Four thin steel panels close each flank of a kiosk cabinet, two beside two. This upright stands where they meet and holds their edges.

- Between a base rail and a roof rail, 1,908.8 mm apart, to which it is welded.
- Outer face flush with the panels' outer faces. Storage shelves end 20.8 mm inside that plane and must stay clear.
- Panel flanges lie on its front and rear faces, 775 mm panels on either side.
- Each of these faces takes screws at 126.2 and 826.2 mm above and below the post's mid-height, 10 mm in from the outer face. They are M5 and reach 6.8 mm past the flange.
- It carries only the panels, about 8 kg each.
- 300 a year, for a dry indoor site.

With shelves 20.8 mm behind the outer face, a 40 mm square tube is out. I lay a 20 x 40 x 3 tube flat against the flank: 20 deep, which leaves 0.8 mm to the shelves, and 40 along the cabinet.

That 40 mm also suits the screws. Panels on both sides are fixed at the same heights, so the screws point at each other inside the tube. Each enters 6.8 mm, and 26 mm stay free between their tips.

Front and rear walls each get four M5 threads on the centre line, which is the 10 mm asked for. A 3 mm wall gives 3.75 turns, fair for an 8 kg panel if the screws are tightened gently. S235 tube is sawn to 1,908.8, tapped in a jig, welded in and powder coated with the frame, its threads plugged.

The model, in FreeCAD:

```python
"""Middle post."""

import FreeCAD as App
import Part
from FreeCAD import Vector

SIDES = (-1, 1)
HEIGHT = 2050
SKIN_T = 1.2
SKIN_GAP = 2
TUBE, TUBE_WALL, BASE_H, MID_POST_W = 40, 3, 60, 20
BASE_Z = 40
BASE_TOP = BASE_Z + BASE_H
ROOF_Z = HEIGHT - SKIN_T - TUBE
POST_L = ROOF_Z - BASE_TOP
SKIN_H, SKIN_SCREW = POST_L / 2 - SKIN_GAP, 350  # two skins, flange on flange, fill a bay
SKIN_Z = [s * SKIN_H / 2 for s in SIDES]
POST_SCREW_Z = [z + s * SKIN_SCREW for z in SKIN_Z for s in SIDES]


def rounded_bar(w, h, length, radius):
    """A bar along z, centred on the origin, with its long edges rounded."""
    bar = Part.makeBox(w, h, length, Vector(-w / 2, -h / 2, -length / 2))
    return bar.makeFillet(radius, [e for e in bar.Edges if e.BoundBox.ZLength > length / 2])


def tube(w, h, wall, length):
    outer = rounded_bar(w, h, length, wall + 1)
    return outer.cut(rounded_bar(w - 2 * wall, h - 2 * wall, length, 1))


width = MID_POST_W
faces = SIDES
x = 0

post = tube(width, TUBE, TUBE_WALL, POST_L)
holes = []
for face in faces:
    for z in POST_SCREW_Z:
        holes.append(Part.makeCylinder(5 / 2, 10, Vector(x, face * TUBE / 2, z), Vector(0, -face, 0)))  # M5
post = post.cut(holes)

result = post
Part.show(result)
```
